An outdoor lightning arrester ends in a type N bulkhead jack. This piece is the jack's outer conductor, and it also carries the panel mounting. Depths run from its open rim, in mm.

- Mating plug to MIL-STD-348: 5/8-24 thread; mouth 8.53 to 8.74 narrowing to 8.03 to 8.13; contact plane 9.04 to 9.19 deep.
- Line: 3.04 conductor, 50 ohm, in air from the contact plane to 15.75, then in a PTFE insulator 10.08 x 14.5 that is pressed in from the tail and stops at 15.75.
- Body: internal 5/8-24 thread from 25.05 to 28.8, flat floor at 30.5 round an 11.5 bore; tightened at 15 N m, with surge current crossing the floor.
- Panel: face at 23.5, wall 1 to 5 thick, D-hole 16.1 and 15.1 over the flat. The hole must stop the jack turning.
- Pull of 445 N; 20,000 needed yearly.

One thread size serves the mating plug, the panel nut and the body, so I run 5/8-24 from the tail to the nose. The piece is turned from C360 brass bar, then the flat is milled and the whole is nickel plated.

The bore is 7 in the air section, since 60 × ln(7/3.04) = 50 ohm. It opens to 10 from the tail, 14.75 deep, and the step stops the insulator. The mouth tapers from 8.6 to 8.1 over 6 mm, with the contact plane at 9.1.

The flat lies 7 off the axis, which makes the jack 14.94 across in a 15.1 opening. It is 23.8 long and so ends 0.3 below the panel's face, which keys even a 1 mm sheet. Behind it 2 mm of wall remains over the insulator.

At 15 N m the end seats with about 4.7 kN. It bears on 61 mm² between its 0.7 bevel and the body's bore, which gives 77 MPa.

CAD program (CadQuery, mm):

```python
"""Jack shell. The tail is at z = 0 and the open rim, from which the brief's depths run, at z = 30.5."""

import cadquery as cq

N_THREAD = 15.875
LINE_BORE = 7
MOUTH_D, THROAT_D, MOUTH_TAPER, JACK_DEPTH = 8.6, 8.1, 6, 9.1
EDGE = 0.3
THREAD_LEAD = 0.7
BODY_L = 26
BODY_Z = 20.5
JACK_SEAT = 7
SEAT_DEPTH = 6.5
JACK_OUT, NOSE_D, NOSE_L = 23.5, 13.3, 1.8
JACK_FLAT, JACK_FLAT_L = 7, JACK_OUT + 0.3  # for a D-hole 16.1 x 15.1; it ends below the face that the panel lies on
COLLAR_FROM = 6.5
SHELL_BORE = 10
INSULATOR_L = 14.5
BODY_TOP = BODY_Z + BODY_L
TUBE_Z = (BODY_Z + SEAT_DEPTH + BODY_TOP - JACK_SEAT) / 2
TOP = BODY_TOP + JACK_OUT
JACK_L = JACK_OUT + JACK_SEAT
SHELL_DEPTH = TUBE_Z + COLLAR_FROM + INSULATOR_L - (TOP - JACK_L)  # of the insulator's seat, from the tail

nose = cq.Workplane("XY").circle(NOSE_D / 2).extrude(JACK_L).faces(">Z").edges().chamfer(EDGE)
mouth = cq.Solid.makeCone(THROAT_D / 2, MOUTH_D / 2, MOUTH_TAPER, pnt=cq.Vector(0, 0, JACK_L - MOUTH_TAPER))
flat = (
    cq.Workplane("XY", origin=(0, JACK_FLAT, JACK_L - JACK_FLAT_L))
    .box(N_THREAD, N_THREAD, JACK_FLAT_L, centered=(True, False, False))
)

shell = (
    cq.Workplane("XY")
    .circle(N_THREAD / 2).extrude(JACK_L - NOSE_L)  # 5/8-24 UNEF from end to end
    .faces("<Z or >Z").edges().chamfer(THREAD_LEAD)
    .union(nose)
    .faces(">Z").workplane().cboreHole(LINE_BORE, THROAT_D, JACK_DEPTH)  # N jack mouth
    .cut(cq.Workplane(obj=mouth))
    .faces("<Z").workplane().hole(SHELL_BORE, SHELL_DEPTH)
    .cut(flat)
)

result = shell
```
